A walking trainer pulls the patient's lower leg forward and back through a rigid half shell behind the calf, and this strap closes the shell round the front. From the leg's middle, the shell is 146 mm wide outside and 80 high, its side lips end 12 mm to the front, and its rear corners have a radius of 61 mm starting 12 mm behind the middle. At worst the leg pushes forward on the strap with 758 N, a therapist opens and closes it by hand for each patient, it touches clothing or skin, and 60 are needed a year.

The strap has to be soft, flat and quick to close, so it is 2 mm webbing, laser cut to length so that the edges seal and don't fray.

It is as wide as the shell, 80 mm, which spreads the force over the shin. The length is about 411 mm round the leg. Each end runs 95 mm back over the shell: along the straight side and 65° round the rear corner.

That lap is what holds. Each side takes 758 / 2 = 379 N over 95 × 80 = 7,600 mm², or 0.05 MPa in shear on hook-and-loop tape. Wrapping round the corner keeps the pull in shear and off the free end, which would peel. The hold after many openings is still to be tested.

CAD program (OpenSCAD, mm):

```openscad
// Shank strap.

$fn = 360;

half = 73;  // half width outside (126 clear)
height = 80;
CUFF_BACK = 12;
STRAP_WRAP = 65;
WEB_T = 2;
END = 2;  // straight end beyond the wrap

r = half - CUFF_BACK;

function polar(radius, angle) = radius * [cos(angle), sin(angle)];

function reverse(points) = [for (k = [len(points) - 1 : -1 : 0]) points[k]];

function arc(centre, radius, from, to) =
    let (steps = ceil($fn * (to - from) / 360))
    [for (k = [0 : steps]) centre + polar(radius, from + (to - from) * k / steps)];

// One half of the strap's edge view, from its free end to the front.
function side(radius) =
    let (back = [-CUFF_BACK, -r + radius - radius - CUFF_BACK + r], start = 270 - STRAP_WRAP)
    concat(
        [back + polar(radius, start) + polar(END, start - 90)],
        arc(back, radius, start, 270),
        arc([half - r, r - half], radius, 270, 360)
    );

function line(radius) =
    let (points = side(radius))
    concat(points, [for (p = reverse(points)) [p[0], -p[1]]]);

// The edge view of a strip that is bent along its inner line.
module ribbon(radius, thickness) {
    polygon(concat(line(radius + thickness), reverse(line(radius))));
}

linear_extrude(height = height, center = true)
    ribbon(r, WEB_T);
```
